The idler of a small tracked robot turns freely on a fixed M4 bolt and is built from an inner and an outer half. Design the inner half. Axial distances start at the track's inner edge and run outward.

- The track runs on a rim of 22.5 mm radius. Its guide horns start at 9.6 mm and reach in to 17 mm radius.
- The bolt is plain, 4.0 mm, where the wheel runs. A nut, 7 mm across flats, has its face at -10.8 mm and locates the wheel endwise.
- The outer half meets this part at 15.5 mm. It has a central socket 7.2 mm across and 2.2 mm deep, and two pilot holes 9.6 mm either side of the axis for 2.2 x 9.5 mm screws with 4.2 mm heads. These go in from the inner side.
- Load up to 20.6 N in a stall; about 220 rpm when free.
- Greased once; dust about.
- 6,000 a year.

Rim, bearing and spacer can be one ABS moulding, since all of them draw along the axle. The rim runs from 0.3 to 9.1 mm and so leaves the horns 0.5 mm. A web behind the face joins it to the hub.

A sleeve 6.4 mm across at its end reaches back to -10.65 mm. It stops 0.15 mm short of the nut and saves a loose spacer. The bore is 4.25 mm over a land only 2.8 mm long. The rest opens out with draft, because a long bore could not be drawn parallel and would rub at one end.

On the other side a 7 mm spigot centres the outer half. Two deep wells, 4.8 mm across at their narrow end, let the screw heads down to a 1.8 mm floor at the joint. The screws then reach 7.7 mm into the outer half. Each well has a raised rim and a rib to the sleeve. A ring of dimples decorates the face.

CAD program (build123d, mm):

```python
"""Idler drum."""

import math
from build123d import *

TRACK_IN = 53.5
TAB_OUT = 38.5
WALL, ROOT_R = 1.8, 0.5  # of all the wheel mouldings; the radius in their inside corners
SPIGOT_L = 2
IDLER_R = 22.5
DRUM = (0.3, 9.1)
DRUM_FACE_R, DRUM_DISH_Z, SLEEVE_R = 19.5, 3.5, 3.2
IDLER_BORE, IDLER_LAND = 4.25, 2.8  # this half and the outer one each bear, greased, on the bolt's plain shank; the rest is drafted
IDLER_SPLIT_Z = 15.5
IDLER_SPIGOT_R = 3.5
DRUM_STEP_R, DRUM_STEP_Z, DRUM_STEP_H = 17.2, 1.7, 0.5
DIMPLES, DIMPLE_AT, DIMPLE_D = 24, 15.5, 0.9
WELL_AT = 9.6
WELL_D = 4.8
WELL_RIM_D, WELL_RIM_Z, WELL_RIB_T = 7, 1.5, 1
NUT_H = 3.2
WASHER_T = 1
END_FLOAT = 0.15
SLEEVE_Z = TAB_OUT + WASHER_T + NUT_H + END_FLOAT - TRACK_IN
UP = (Align.CENTER, Align.CENTER, Align.MIN)


def round_roots(section):
    """Rounds the inside corners of a wheel's section, but for those of its shallow steps."""
    roots = []
    for face in section.faces():
        edges = face.outer_wire().order_edges()
        sense = sum((e @ 0).cross(e @ 1).Z for e in edges)
        for before, after in zip(edges, edges[1:] + edges[:1]):
            if (before % 1).cross(after % 0).Z * math.copysign(1, sense) < -0.7 and min(before.length, after.length) > 2.4 * ROOT_R:
                roots.append(section.vertices().sort_by_distance(before @ 1)[0])
    fillet(roots, ROOT_R)


back, front = DRUM
bore, spigot_z = IDLER_BORE / 2, IDLER_SPLIT_Z + SPIGOT_L
with BuildPart() as drum:
    with BuildSketch(Plane.XZ) as section:
        Polygon((bore + 0.13, SLEEVE_Z), (SLEEVE_R, SLEEVE_Z), (SLEEVE_R + 0.15, DRUM_DISH_Z), (DRUM_STEP_R, DRUM_STEP_Z),
                (DRUM_STEP_R + 0.2, DRUM_STEP_Z - DRUM_STEP_H), (DRUM_FACE_R - 0.3, DRUM_STEP_Z - DRUM_STEP_H), (DRUM_FACE_R, back),
                (IDLER_R - 0.7, back), (IDLER_R - 0.1, back + 0.6), (IDLER_R, front), (IDLER_R - WALL + 0.1, front), (IDLER_R - WALL - 0.1, back + 1 + WALL),
                (IDLER_SPIGOT_R + 0.15, DRUM_DISH_Z + WALL), (IDLER_SPIGOT_R, spigot_z), (bore + 0.13, spigot_z),
                (bore, DRUM_DISH_Z + IDLER_LAND), (bore, DRUM_DISH_Z), align=None)
        round_roots(section)
    revolve()
    # A ring of dimples
    with Locations((0, 0, DRUM_STEP_Z)):
        with PolarLocations(DIMPLE_AT, DIMPLES):
            Cone(DIMPLE_D / 2, DIMPLE_D / 3, DRUM_STEP_H, align=UP, mode=Mode.SUBTRACT)
    # Two wells for the screws, each with a raised rim and a rib to the sleeve
    with Locations((0, 0, WELL_RIM_Z)):
        with PolarLocations(WELL_AT, 2):
            Cone(WELL_RIM_D / 2 - 0.1, WELL_RIM_D / 2, DRUM_DISH_Z - WELL_RIM_Z, align=UP)
    with Locations((0, 0, WELL_RIM_Z + 0.3)):
        with PolarLocations(SLEEVE_R - 0.3, 2):
            Box(WELL_AT - SLEEVE_R, WELL_RIB_T, WALL, align=(Align.MIN, Align.CENTER, Align.MIN))
    with Locations((0, 0, DRUM_DISH_Z)):
        with PolarLocations(WELL_AT, 2):
            Cone(WELL_D / 2 + 1.4, WELL_D / 2 + 1.2, IDLER_SPLIT_Z - DRUM_DISH_Z, align=UP)
    with PolarLocations(WELL_AT, 2):
        Cone(WELL_D / 2 + 0.2, WELL_D / 2, IDLER_SPLIT_Z - WALL, align=UP, mode=Mode.SUBTRACT)
        Cylinder(1.2, IDLER_SPLIT_Z, align=UP, mode=Mode.SUBTRACT)

result = drum.part
```
